- Lifts one corner of a 59 g indoor toy quadcopter: 30 g of thrust at 30,000 rpm, for no more than 1.5 mN m. Turns clockwise seen from above.
- Datum: the motor's front face, z up along the shaft.
- Shaft: plain, 1.0 mm, standing 5 mm out. The propeller is changed by hand without tools.
- Round the shaft, the motor's sleeve ends at z 0.9, with a 5.2 mm opening and 8.9 mm outside.
- A wing lies underneath and rises to z 0.2 at its tip, 25 mm from the shaft.
- At the blades' height only the gift box limits it, 37 mm to the side of the shaft.
- It hits furniture and fingers.
- Four kinds of propeller share the craft. This one's place is marked with one dot.
- 100,000 a year, plus spares.

Blades that hit things should bend and not splinter, so this is an injection moulding in PP. Half the thrust, 0.15 N at some 16 mm from the hub, puts about 5 MPa in the root. The spinning blade's own pull, an estimated 15 N on about 3.2 mm², adds about 5 more; PP yields near 30.

Two cambered blades sweep 53 mm. The chord grows to 7.9 mm at 16 mm radius and narrows toward the tip, and the pitch flattens outward as the speed rises. The thickness is 0.85 to 1.1 mm. The blades sit 5 mm above the motor's face, clear of sleeve and wing.

The hub, 4.2 mm across, fits inside the sleeve's opening. Its bore has three flats on a 0.9 mm circle that grip the 1 mm shaft, so it presses on and pulls off by hand. The bore is blind and 4.4 mm deep: the shaft's end meets its floor and leaves 0.6 mm between hub and motor, however hard it is pushed. One raised dot under each blade matches the mark at its place.

The model, in CadQuery:

```python
"""Front left propeller. z = 0 is the hub's face toward the motor, 0.6 above the motor's front face."""

import cadquery as cq

DOT_D = 0.9
DOT_H = 0.3
BLADE_DOT_R = 6
SHAFT_L = 5
PROP_D, HUB_D, HUB_L, HUB_GAP, BLADE_LAND, CAMBER = 53, 4.2, 6, 0.6, 0.65, 0.045
HUB_DIMPLE_D, HUB_DIMPLE_H = 1, 0.5
HUB_BORE, HUB_GRIP = 1.06, 0.9  # three crush ribs in the bore grip the 1 mm shaft
BLADE_Z = 4.4  # from the hub's seat
BLADE = [(1.2, 3.2, 2.2, 1.1), (4, 3.9, 2.2, 1.1), (7, 5.1, 2.2, 1), (10, 6.4, 2.2, 0.95), (13, 7.4, 2.1, 0.9), (16, 7.9, 1.9, 0.9), (18.7, 7.7, 1.6, 0.85),
         (21.1, 6.9, 1.3, 0.85), (23.2, 5.7, 1, 0.85), (24.8, 4.3, 0.7, 0.85), (25.9, 2.8, 0.4, 0.85), (PROP_D / 2, 1.2, 0.2, 0.85)]


def turned(*profile):
    """A solid of revolution about z, from its (radius, z) corners."""
    return cq.Workplane("XZ").polyline(profile).close().revolve(360, (0, 0, 0), (0, 1, 0))


def camber_line(chord, lift, u):
    """The point (y, z) of a blade's mean line; u runs from -1 at the trailing edge to 1 at the leading edge."""
    return -u * chord / 2, u * lift / 2 + CAMBER * chord * (0.5 - u * u)


sections = []
for radius, chord, lift, thick in BLADE:
    line = [camber_line(chord, lift, u) for u in (-1, 0, 1)]
    back, face = ([(y, z + up * t / 2) for (y, z), t in zip(line, (BLADE_LAND, thick, BLADE_LAND))] for up in (1, -1))
    section = (
        cq.Workplane("YZ", origin=(radius, 0, BLADE_Z))
        .spline(back)
        .lineTo(*face[-1])
        .spline([face[1], face[0]], includeCurrent=True)
        .close()
    )
    sections.append(section.val())
blade = cq.Workplane(obj=cq.Solid.makeLoft(sections))

# Its dots lie under the blades
dot = (
    cq.Workplane("XY", origin=(BLADE_DOT_R, 0, BLADE_Z))
    .circle(DOT_D / 2)
    .extrude((CAMBER * BLADE[2][1] - BLADE[2][3]) / 2 - DOT_H)
)
blade = blade.union(dot)

r = HUB_D / 2
hub = turned((0, 0), (r - 0.06, 0), (r, BLADE_Z), (r, HUB_L - 0.3), (r - 0.3, HUB_L), (0, HUB_L))
prop = hub.union(blade).union(blade.rotate((0, 0, 0), (0, 0, 1), 180))

# The bore is blind, so that the shaft's end sets the hub's gap
bore_l = SHAFT_L - HUB_GAP
bore = (
    cq.Workplane("XY")
    .circle(HUB_BORE / 2)
    .extrude(bore_l)
    .intersect(cq.Workplane("XY").polygon(3, 2 * HUB_GRIP).extrude(bore_l))
)
dimple = cq.Workplane("XY", origin=(0, 0, HUB_L)).circle(HUB_DIMPLE_D / 2).extrude(-HUB_DIMPLE_H)
lead_in = turned((0, 0), (HUB_BORE / 2 + 0.3, 0), (HUB_GRIP / 2 - 0.1, 0.5), (0, 0.5))

result = prop.cut(bore).cut(dimple).cut(lead_in)
```
